A tracked machine's centre frame is a flat floor under a folded cover. Two upright cross walls join them, one 330 mm ahead of the turning centre and one 330 mm behind. This is that wall. Heights are from the floor's upper face, widths from the centreline.

- Cover's inside: ±668 at the floor, upright to 88 high, then sloping in to a flat roof ±377 wide at 270. Its bends have a 25 mm inner radius.
- Worst load: 90 kN down at the middle, carried to side frames 1,360 apart.
- Rear wall only: a power inlet at 0, 150 high, with a 68 mm body and four M6 screws on an 85 mm square; an M8 earth bolt at −90, 80 high.
- Rear wall only: three hoses (20, 20 and 12 mm) cross at each of ±200, 150 high, in grommets that seat in 100 mm holes.
- Wet, salty, painted surroundings.
- Four a year.

The wall works as a deep beam between the side frames. I take 15 mm S355 plate: 90 kN × 1.36 m ÷ 4 = 30.6 kN m on a section 270 mm deep, less the inlet's hole, gives about 180 MPa. That ignores all help from the floor and the cover.

It is laser-cut to the cover's inner outline. The corners have a 40 mm radius against the bends' 25, so the plate seats on the cover's flats and not in its bends.

The inlet's hole and the two 100 mm hose holes lie near mid-height, where bending stress is low. The M6 and M8 holes are tapped straight into the plate, whose 15 mm is thread enough without nuts behind. On the rear wall's inner face, a 20 mm circle round the M8 hole is kept free of paint, because the earth's lug needs bare metal; it is sealed against the salt once the bolt is tight.

Only the rear wall needs the openings, but both are cut alike. With four a year, one drawing and one cutting file are worth more than a closed front wall.

The model, in CadQuery:

```python
"""Centre web. x is the width from the centreline; y is the height over the ground, with the floor's upper face at y = 250."""

import math
import cadquery as cq

BEND_R = {2: 2.5, 3: 4, 4: 5, 5: 6.5, 6: 10, 8: 14, 10: 18, 12: 25}  # inner radius for each thickness
GAUGE = 1600
FRAME_HALF, SIDE_T = 110, 10
CENTRE_HALF = GAUGE / 2 - FRAME_HALF - SIDE_T
CENTRE_FLOOR_Z = 250
CENTRE_TOP_Z = 532
CENTRE_TOP_T = 12
WEB_T = 15
WEB_WAYS = [(y, 400) for y in (-200, 200)]
INLET_AT, INLET_HOLE, INLET_BOLTS, FRAME_EARTH = (0, 400), 70, (85, 85), (-90, 330)
WEB_GROMMET_HOLE = 100

# Corners of the inner face of the bent top sheet
slope = math.atan2(CENTRE_TOP_Z - 345, CENTRE_HALF - 380)
side_x = CENTRE_HALF - CENTRE_TOP_T
side_y = 345 - CENTRE_TOP_T * math.tan(math.pi / 4 - slope / 2)
top_x = 380 - CENTRE_TOP_T * math.tan(slope / 2)
top_y = CENTRE_TOP_Z - CENTRE_TOP_T

web = (
    cq.Workplane("XY")
    .polyline([
        (-side_x, CENTRE_FLOOR_Z),
        (-side_x, side_y),
        (-top_x, top_y),
        (top_x, top_y),
        (side_x, side_y),
        (side_x, CENTRE_FLOOR_Z),
    ])
    .close()
    .extrude(WEB_T)
    .edges("|Z and (not <Y)")
    .fillet(BEND_R[CENTRE_TOP_T] + 15)
)

result = (
    web.faces(">Z")
    .workplane(origin=(0, 0, 0))
    .pushPoints(WEB_WAYS)
    .hole(WEB_GROMMET_HOLE)
    .pushPoints([FRAME_EARTH])
    .hole(8)
    .center(*INLET_AT)
    .hole(INLET_HOLE)
    .rarray(*INLET_BOLTS, 2, 2)
    .hole(6)
)
```
